- Job: end fitting for a coil spring that stands upright and carries a hose. The same part serves at foot and top.
- Spring: 50 mm outside, 11 mm round wire, pitch 15 or 20 mm. It must not pull out or turn.
- Foot: stands on an 8 mm steel plate with a 13.5 mm hole, reached from below.
- Top: a stainless hose clamp is welded to the part's end or side.
- The hose can bend the spring's foot with up to 110 N m.
- Spray, outdoors.
- 120 a year.

A cup gripping the spring from outside suits both ends. I turn it from stainless 304 bar: it needs no paint in the spray, welds to the clamp, and is soft enough to roll.

The bore is 50 mm and 60 mm deep, so it takes three turns of the coarser spring and four of the finer. The wall is 4 mm. After the spring is in, the mouth is rolled into the last turns, which holds it against pull. Against twist it holds by friction alone: the metal rolled in between the turns is a thread, and the spring could screw out of it. So the spring's end turn is also plug-welded to the cup, through an 8 mm hole in the wall, centred 6 mm above the bore's floor. The spring is first turned until its end stands just past the hole. At 100 MPa in shear the plug holds 5 kN, which at 25 mm from the axis is 125 N m, more than the hose's 110 N m even if all of that came as twist. The spring is stainless 301 and takes the weld; the heat softens only its end, which hardly bends so deep in the cup.

The floor is 20 mm thick with an M12 thread through it. An M12 × 25 bolt through the 8 mm plate engages 17 mm. Under 110 N m the cup tips on the edge of its foot face, 28 mm from the middle, and pulls the bolt with 110 / 0.028 = 3.9 kN, light for M12.

At the foot the cup opens upward and the bolt plugs its floor, so without a drain it would fill with spray, 60 mm deep, and hold it round the spring. A 6 mm hole through the wall lets the water out. It lies opposite the weld, where the spring's first turn has risen clear of it, and cuts 1 mm below the bore's floor. If the plate leans, the cup is bolted down with this hole on the lower side.

The part in FreeCAD (millimetres):

```python
"""Spring socket."""

import FreeCAD as App
import Part
from FreeCAD import Vector

COIL_D = 50
SOCKET_D, SOCKET_HIGH, SOCKET_FLOOR = 58, 80, 20
PLUG_WELD, DRAIN = (8, 6), (6, 2)  # holes through the wall: size, and height of the middle above the bore's floor
CHAMFER = 1


def turned(*profile):
    """A profile (r, z) revolved about z."""
    points = [Vector(r, 0, z) for r, z in profile]
    face = Part.Face(Part.makePolygon(points + points[:1]))
    return face.revolve(Vector(0, 0, 0), Vector(0, 0, 1), 360)


socket = turned(
    (0, 0),
    (SOCKET_D / 2 - CHAMFER, 0),
    (SOCKET_D / 2, CHAMFER),
    (SOCKET_D / 2, SOCKET_HIGH - CHAMFER),
    (SOCKET_D / 2 - CHAMFER, SOCKET_HIGH),
    (COIL_D / 2 + CHAMFER, SOCKET_HIGH),
    (COIL_D / 2, SOCKET_HIGH - CHAMFER),
    (COIL_D / 2, SOCKET_FLOOR),
    (0, SOCKET_FLOOR),
)
socket = socket.cut(Part.makeCylinder(12 / 2, SOCKET_FLOOR))
for (d, high), side in ((PLUG_WELD, 1), (DRAIN, -1)):  # opposite each other
    start = COIL_D / 2 - 1
    hole = Part.makeCylinder(d / 2, SOCKET_D - start, Vector(side * start, 0, SOCKET_FLOOR + high), Vector(side, 0, 0))
    socket = socket.cut(hole)

result = socket
Part.show(result)
```
